A rear suspension arm of our minibus turns on two pivots, each held between a pair of these lugs. The lugs stand on the rear face of a cross tube of S355.

Datum: the tube's face and underside. The tube is 150 mm high with a 6 mm wall and 9 mm outside corner radii. The pivot's axis lies 55 mm behind the face and 65 mm above the underside. An M14 bolt clamps a sleeve between the two lugs; it is 60 mm long and 34 mm across at its ends. The next pair's middle lies 173 mm to the side.

Worst loads on one pivot, shared by its pair: 33 kN up or down in a pothole, 23 kN fore and aft in a hard stop, 3.2 kN sideways in a bend. The place is wet and salty. Eighty a year.

One lug takes 16.5 kN up or down at 55 mm from the tube. The danger is less the lug than the tube's 6 mm wall, which would flex if the load entered at mid-height. So the root is 132 mm high, the full flat between the corner radii, and hands the load to the tube's top and bottom.

A flat profile suits laser cutting. I take 8 mm S355, which welds well to the tube, and paint it afterwards.

- **Up and down, at the root:** 16,500 x 55 / (8 x 132²/6) = 39 MPa.
- **Sideways, at the root:** 1,600 x 55 / (132 x 8²/6) = 63 MPa.
- **Fore and aft, beside the hole:** 11,500 / (2 x 17.5 x 8) = 41 MPa.

The outline tapers from the root to an eye of 25 mm radius, which backs the whole end of the sleeve. The hole is 15 mm for the M14 bolt.

CAD program (build123d, mm):

```python
"""Trailing lug, about the pivot's axis: X points away from the cross tube, Y up.

Its root spans the flat of the tube's face between the corner radii, so that the load goes into that tube's top and bottom.
"""

from build123d import *

CUT = Mode.SUBTRACT
CLEAR = {3: 3.4, 4: 4.5, 5: 5.5, 6: 6.6, 8: 9, 10: 11, 12: 13.5, 14: 15, 16: 17}
CROSS = (50, 150, 6)
BULKHEAD_Y = 1130
CROSS_BOTTOM = 185
CROSS_TOP = 335
LUG_REACH = 55
LUG_T = 8
TRAIL_PIVOT = Vector(0, BULKHEAD_Y + CROSS[0] / 2 + LUG_REACH, 250)

low, high = (z - TRAIL_PIVOT.Z for z in (CROSS_BOTTOM + 1.5 * CROSS[2], CROSS_TOP - 1.5 * CROSS[2]))
with BuildPart() as lug:
    with BuildSketch():
        with BuildLine():
            Polyline((18, 16), (-LUG_REACH + 8, high), (-LUG_REACH, high), (-LUG_REACH, low), (-LUG_REACH + 8, low), (14, -20), close=True)
        make_face()
        Circle(25)
        Circle(CLEAR[14] / 2, mode=CUT)
    extrude(amount=LUG_T / 2, both=True)

result = lug.part
```
